Coolant must not get into the seam of a robot joint. Two links meet there with a 1 mm gap, one turning against the other at up to 180°/s. Datum: the standing link's flat end face, which is a ring from 107.5 to 114 mm diameter.

The turning link has a cylindrical seat of 110 mm diameter from 1 to 15 mm off that face, and sixteen countersunk screw heads lie just under its surface. Behind the seat the link steps out to 114 mm diameter. The part sits on this seat, covers the screws and closes the gap. A fitter takes it off by hand to reach the screws, and should be able to put the same one back. It may stand out to 118 mm diameter. The face can be greased. 900 a year.

One elastic ring can do both jobs without a clamp. NBR stands coolant oil and grease, and moulding gives the thin lip, which couldn't be cut cleanly from sheet.

The bore is moulded at 107.6 mm and stretched by 2.2% onto the 110 mm seat. That grips by itself, yet a fitter can roll the ring aside. The body is 14 mm wide, the full length of the seat, so it covers all the screw heads.

Toward the standing link the section tapers to a lip 0.5 mm thick, between 108 and 109 mm diameter. Those are relaxed sizes: on the seat the lip is stretched out to about 110.4 to 111.4 mm, well on the flat ring it runs on. Moulded at 110 to 111 mm, it would run at about 112.4 to 113.4 mm, only 0.3 mm inside that ring's edge, and pressing would spread it further. Relaxed, the lip reaches 0.6 mm past the face, since the stretch also shortens the 15.6 mm long ring by about 1%, or 0.16 mm. A reach of 0.4 mm would leave 0.24 mm, no more than a moulded length may vary, and the lip might fail to touch. Fitted, it is pressed by 0.6 − 0.16 = 0.44 mm, with the step behind the seat to hold the ring against it. An ordinary moulding tolerance of ±0.4 mm could use up all but 0.04 mm of that, and a wider one the whole, so the drawing must hold the ring's length to ±0.25 mm, which a good mould can keep. The shortest ring is then still pressed by 0.44 − 0.25 = 0.19 mm. At 180°/s it rubs at only π × 0.055 = 0.17 m/s, slow enough for a greased rubber lip.

The model, in FreeCAD, shows the ring relaxed:

```python
"""Large band."""

import FreeCAD as App
import Part
from FreeCAD import Vector

GAP = 1
skin = 114
seat = 110
z_band = 15
STRETCH = 1.022
BAND_REACH = 0.6  # how far the relaxed lip reaches past the other link's face; the stretch onto the seat takes back about 0.16


def half_section(profile):
    points = [Vector(d / 2, 0, z) for d, z in profile]
    return Part.Face(Part.makePolygon(points + points[:1]))


def band_profile(skin, seat, z_band):
    """Its greased lip runs on the face of the other link, and is drawn into it. The drawing must hold the moulded length to 0.25 either way."""
    tight = round(seat / STRETCH, 1)
    lip = tight + 0.9  # close to the bore, since the stretch carries it outward
    return [(tight, GAP), (lip - 0.5, -BAND_REACH), (lip + 0.5, -BAND_REACH), (skin, GAP / 2), (skin, z_band), (tight, z_band)]


band = half_section(band_profile(skin, seat, z_band)).revolve(Vector(0, 0, 0), Vector(0, 0, 1), 360)

result = band
Part.show(result)
```
